Each scraper plane has two wooden handles, and each is pulled down on its seat by one of these, so 4,000 are wanted a year. It sits in a counterbore 11.2 mm across and 22 mm deep, whose floor has a 6.5 mm hole; a rod with a 7/32-20 thread comes up through it and ends 8 mm above the floor. The load is about 170 N. Owners tighten it with a screwdriver, also after the wood has shrunk by nearly 2 mm, and its head shows in the palm.

The head touches sweaty hands, so I choose brass C360, turned from bar. A diameter of 11 mm slips into the counterbore with 0.2 mm of play and bears on about 62 mm² of wood round the hole, under 3 MPa at 170 N.

It is 22 mm long, to end level with the wood. The head is crowned by 0.4 mm so that no edge is felt, and has a slot 1.2 mm wide and 2 mm deep.

The thread is blind, which keeps the head closed. It is tapped 15 mm deep although the rod enters only 8, so the nut can follow the shrinking wood without bottoming. The drilled hole goes to 17.2 mm, to give the tap room, and still leaves metal under the slot.

The model, in CadQuery:

```python
"""Barrel nut. The crown is at the origin."""

from math import radians, sqrt, tan
import cadquery as cq

TAP_D = 5.56
STUD_CORE = 4.3
BARREL_D = 11
BARREL_CROWN = 0.4
BARREL_LENGTH, BARREL_TAP, BARREL_HOLE = 22, 15, 17.2  # tapped deep, to take up the wood as it shrinks
BARREL_SLOT, BARREL_SLOT_DEPTH = 1.2, 2

r = BARREL_D / 2
crown_r = (r**2 + BARREL_CROWN**2) / (2 * BARREL_CROWN)
drill_point = STUD_CORE / 2 / tan(radians(59))

# Half section, with the tapped hole and its drill point
nut = (
    cq.Workplane("XZ")
    .moveTo(0, 0)
    .threePointArc((r / 2, sqrt(crown_r**2 - (r / 2) ** 2) - crown_r), (r, -BARREL_CROWN))
    .lineTo(r, -BARREL_LENGTH)
    .lineTo(TAP_D / 2, -BARREL_LENGTH)
    .lineTo(TAP_D / 2, -BARREL_LENGTH + BARREL_TAP)
    .lineTo(STUD_CORE / 2, -BARREL_LENGTH + BARREL_TAP)
    .lineTo(STUD_CORE / 2, -BARREL_LENGTH + BARREL_HOLE)
    .lineTo(0, -BARREL_LENGTH + BARREL_HOLE + drill_point)
    .close()
    .revolve(360, (0, 0, 0), (0, 1, 0))
)

# Screwdriver slot
slot = cq.Workplane("XY").rect(2 * BARREL_D, BARREL_SLOT).extrude(-BARREL_SLOT_DEPTH)

result = nut.cut(slot)
```
